Three gears at the end of a mopping roller need a cover that keeps their grease in and hair and dirty water out.

Datum: the roller's axis; depths from the face of the steel plate behind the gears.
- Gears, over the teeth: 38 mm on the roller's axis; 38 mm at 36 mm from it; 20 mm at 63 mm from it. The line of centres rises forward at 67.5° from the floor.
- All three end at depth 11 mm. The middle one is loose on its pin and must not creep off.
- The plate takes two 2.9 mm screws, 18 mm up the line of centres and 17.4 mm to each side of it.
- The roller, with its gear, must drop out downward while this part stays on. A separate pan closes the space below the roller's axis.
- A wall stands at depth 17 mm.
- No load but splashes. The grease is a waterproof silicone one with PTFE, which does not craze ABS. One per robot, 2,000 a year.

With no load to carry, the cover can be a thin shell in ABS, injection moulded in a simple open-and-shut tool.

Its outline is a slot with round ends, 44 mm wide, laid round the first and last gears. With walls of 2.1 mm it leaves 0.7 mm beside the larger gears' teeth. The floor is at depth 11.8 mm. It stands 0.8 mm off the gears, so the two fixed ones never touch it. The loose middle one can creep out that far and then rubs on it, but only lightly and in grease, as straight teeth give no end thrust. So the floor keeps it on its pin. Outside, the cover ends at 14 mm, 3 mm short of the wall.

The screws come through the plate from behind, into two bosses as deep as the cover. They stand in the waist between the two large gears, where there are about 2.6 mm between boss and teeth.

The lower end is cut off 0.3 mm above the roller's axis and left open. So the roller's gear can leave downward, and the pan closes what remains.

The part in build123d (millimetres):

```python
"""Mop gear cover, drawn where it sits in the robot: y runs forward and z up from the floor.

The roller's axis lies at y = -130, z = 30. The plate's face is at x = -152, and depth runs from it toward -x.
"""

import math
from build123d import *

DRAFT = 1
PIN_DRAFT = 0.6
GEAR_W = 8
BRACKET_T = 2
MOP = (-130, 30)
MOP_MODULE = 1
MOP_TEETH = (18, 36)
MOP_ANGLE = 67.5
MOP_PLATE_X = 150
MOP_GEAR_X = 155
SIDE = Plane.YZ
SUB = Mode.SUBTRACT


def polar(r, degrees, about=(0, 0)):
    return (about[0] + r * math.cos(math.radians(degrees)), about[1] + r * math.sin(math.radians(degrees)))


def poly(points, r=0):
    face = Face(Wire.make_polygon([(x, y, 0) for x, y in points]))
    face = face if face.normal_at().Z > 0 else Face(Wire.make_polygon([(x, y, 0) for x, y in points[::-1]]))
    return face.fillet_2d(r, face.vertices()) if r else face


def rect(x0, x1, y0, y1, r=0):
    return poly([(x0, y0), (x1, y0), (x1, y1), (x0, y1)], r)


def disc(d, at=(0, 0)):
    return Face(Wire.make_circle(d / 2, Plane((*at, 0))))


def discs(d, points):
    return [disc(d, p) for p in points]


def hull(circles):
    """The outline of a belt laid anticlockwise round circles (centre, radius)."""
    ways = []
    for (a, ra), (b, rb) in zip(circles, circles[1:] + circles[:1]):
        ways.append(math.degrees(math.atan2(b[1] - a[1], b[0] - a[0]) - math.acos((ra - rb) / math.dist(a, b))))
    edges = []
    for k, (a, ra) in enumerate(circles):
        (b, rb), start, sweep = circles[(k + 1) % len(circles)], ways[k - 1], (ways[k] - ways[k - 1]) % 360
        edges += [Edge.make_three_point_arc(*(polar(ra, start + sweep * f, a) for f in (0, 0.5, 1))), Edge.make_line(polar(ra, ways[k], a), polar(rb, ways[k], b))]
    return Face(Wire(edges))


def slot(a, b, w):
    return hull([(a, w / 2), (b, w / 2)])


def prisms(sketch, z0, z1, taper=0, on=Plane.XY):
    """Each face of the sketch from height z0 to z1, narrowing by the taper."""
    out, root = [], on.offset(z0)
    for face in [f for s in (sketch if isinstance(sketch, list) else [sketch]) for f in s.faces()]:
        body = Solid.extrude(root * face, on.z_dir * (z1 - z0))
        if taper:
            sides = [f for f in body.faces() if abs(f.normal_at().dot(on.z_dir)) < 0.5]
            body = body.draft(sides, Plane(root.origin, z_dir=on.z_dir * math.copysign(1, z1 - z0)), taper)
        out.append(body)
    return out


def prism(sketch, z0, z1, taper=0, on=Plane.XY):
    return prisms(sketch, z0, z1, taper, on)[0]


def pad(sketch, z0, z1, taper=0, on=Plane.XY):
    add(prisms(sketch, z0, z1, taper, on))


def cut(sketch, z0, z1, taper=0, on=Plane.XY):
    add(prisms(sketch, z0, z1, taper, on), mode=SUB)


def keep(sketch, z0, z1, taper=0, on=Plane.XY):
    add(prism(sketch, z0, z1, taper, on), mode=Mode.INTERSECT)


def bosses(points, root, tip, screw, bottom=None, on=Plane.XY):
    """Bosses for thread-forming screws, with pilot holes from the tip down to bottom."""
    pad(discs(2 * screw + 0.6, points), tip, root, -DRAFT, on)
    cut(discs(round(0.8 * screw + 0.1, 1), points), tip, root if bottom is None else bottom, PIN_DRAFT, on)


MOP_IDLER = polar(MOP_MODULE * MOP_TEETH[1], MOP_ANGLE, MOP)
MOP_MOTOR = polar(MOP_MODULE * sum(MOP_TEETH) / 2, MOP_ANGLE, MOP_IDLER)
MOP_COVER_SCREWS = [polar(17.4, MOP_ANGLE + a, polar(MOP_MODULE * MOP_TEETH[1] / 2, MOP_ANGLE, MOP)) for a in (-90, 90)]
GEAR_CASE_D, GEAR_CASE_END, GEAR_CASE_FOOT = 44, MOP_GEAR_X + GEAR_W + 0.8, MOP[1] + 0.3

face, floor = -MOP_PLATE_X - BRACKET_T, -GEAR_CASE_END
with BuildPart() as cover:
    pad(slot(MOP, MOP_MOTOR, GEAR_CASE_D), face, floor - 2.2, DRAFT, SIDE)
    cut(slot(MOP, MOP_MOTOR, GEAR_CASE_D - 4.2), face, floor, DRAFT, SIDE)
    bosses(MOP_COVER_SCREWS, floor, face, 2.9, on=SIDE)
    keep(rect(-200, 0, GEAR_CASE_FOOT, 200), face, floor - 3, DRAFT, SIDE)

result = cover.part
```
